This is the upper front cover of a lifting carriage. It keeps splinters and fingers away from two slide rails behind it.

The carriage's front is a flat opening 1,400 mm wide over its ends. With the middle of that front as datum, the top edge is at +240 mm and the rails to be covered, one for each arm, run at +180 mm. M6 threads are ready at +210 mm: two at 250 mm either side of the middle and two at 694 mm.

Two arms slide sideways below, and their stiffeners stick out through the front up to +100 mm. Inside, the arms' roots reach up to +215 mm, and their upright ribs pass 4 mm behind the front. A separate lower cover fills the middle, with its top edge at +114.5 mm.

Nothing loads the part beyond a hand or a stray splinter. It must come off with the arms in place. Forty a year.

Since the arms sweep the front up to +100 mm, the cover can only be a band above them. It runs from +115 to +240 mm over the full 1,400 mm. That hides the rails, leaves 15 mm over the stiffeners and meets the lower cover with a 0.5 mm seam.

Four 6.6 mm holes in one row match the threads. The band hangs from that row, and it lifts away once the four screws are out, without touching the arms.

With no load to carry, 1.5 mm S235 sheet will do. I leave it flat: a fold along the lower edge would reach back toward the sliding arms. It is cut by laser, brushed on its edges and powder coated.

The part in OpenSCAD (millimetres):

```openscad
// Fascia.

$fn = 96;

CLEAR_6 = 6.6;  // ISO 273, medium
PLATE_T = 12;
COVER_T = 2;
THIN_T = 1.5;
TRAY_W = 1376;
TRAY_H = 480;
FASCIA_H = 125;
COVER_Y = 250;
COVER_Z = 210;
FASCIA_SCREWS = [
    for (x = [COVER_Y, (TRAY_W + PLATE_T) / 2], s = [-1, 1]) [s * x, COVER_Z]
];
width = TRAY_W + 2 * PLATE_T;
low = TRAY_H / 2 - FASCIA_H;
high = TRAY_H / 2;

module rounded_rectangle(size, r) {
    offset(r = r)
        offset(delta = -r)
            square(size, center = true);
}

module cover() {
    linear_extrude(height = THIN_T)
        difference() {
            translate([0, (low + high) / 2])
                rounded_rectangle([width, high - low], COVER_T);
            for (p = FASCIA_SCREWS)
                translate(p)
                    circle(d = CLEAR_6);
        }
}

cover();
```
